- Function: stop welding voltage from passing between a torch holder and the screws that fix it to a robot's tool face.
- Datum: the holder's outer face; depths in mm.
- The holder is 11 thick. Each hole is 11 across down to 6.5, then 7 across.
- Below the holder lies an insulating disc with a 5.5 hole. The part must not touch it, or the holder would not clamp firmly.
- Through the part goes an M5 screw with an 8.5 head and a 9 × 1 steel washer. The washer's underside lies 5 deep.
- The screw is tightened to 3 N m.
- On the holder's outer face stands a metal torch arm, at welding voltage too; its side is 6.1 from each hole's centre.
- Warm, with spatter and metal dust.
- Four per robot, 6,000 a year.

The sleeve must insulate and still carry the screw's clamping force. Soft plastics would creep, so I turn it from phenolic laminate.

It is a cup with a spigot. The cup, 10.9 mm outside and 9.1 mm inside, surrounds washer and head. The spigot, 6.9 mm outside with a 5.1 mm bore, lines the narrow hole. It ends 0.3 mm above the disc, so the load goes through the holder's step alone.

The cup's floor is 1.5 mm thick. At 3 N m the screw pulls about 3 / (0.2 × 0.005) = 3 kN. That is 72 MPa averaged under the washer, and about 120 MPa where washer and step overlap, between 7 and 9 mm diameter. The steel washer spreads the load; without it the head would turn directly on the laminate.

Loss of preload when warm has to be tested. The head stands 1 mm proud of the holder. With a rim flush with the holder, only 1.25 mm would lie between the head and live metal, which one drop of spatter can bridge. So the cup stands 3 mm above the holder and 2 mm above the head. The way over the rim is about 6 mm from the holder's face, but only about 3.6 mm from the torch arm, which clears the cup by 0.7 mm. The walls are only 0.9 mm, so metal dust must still be kept off the rim, and a sleeve whose rim is chipped must be changed.

The part in CadQuery (millimetres):

```python
"""Bolt sleeve. z = 0 is the robot's tool face; the holder's outer face, from which the brief counts depths, lies at z = 14."""

import cadquery as cq

INSULATOR_T = 3
MOUNT_TOP = 14

SLEEVE_START = INSULATOR_T + 0.3
SLEEVE_SEAT = MOUNT_TOP - 6.5
SLEEVE_FLOOR = SLEEVE_SEAT + 1.5  # a steel washer lies on it; 3 N m on the screw puts 72 MPa on the laminate on average, and about 120 MPa over the holder's step
SLEEVE_TOP = MOUNT_TOP + 3  # the rim stands 2 mm above the screw's head, so that a drop of spatter does not bridge head and holder
EDGE = 0.2

stem = (
    cq.Workplane("XY", origin=(0, 0, SLEEVE_START))
    .circle(6.9 / 2)
    .extrude(SLEEVE_SEAT - SLEEVE_START)
    .faces("<Z")
    .edges()
    .chamfer(EDGE)
)

# a cup round the screw's head
cup = (
    cq.Workplane("XY", origin=(0, 0, SLEEVE_SEAT))
    .circle(10.9 / 2)
    .extrude(SLEEVE_TOP - SLEEVE_SEAT)
    .edges("%CIRCLE")
    .chamfer(EDGE)
)

result = (
    cup.union(stem)
    .faces(">Z")
    .workplane(origin=(0, 0, SLEEVE_TOP))
    .cboreHole(5.1, 9.1, SLEEVE_TOP - SLEEVE_FLOOR)
    .faces(">Z")
    .edges(cq.selectors.RadiusNthSelector(0))
    .chamfer(EDGE)
    .faces("<Z")
    .edges(cq.selectors.RadiusNthSelector(0))
    .chamfer(EDGE)
)
```
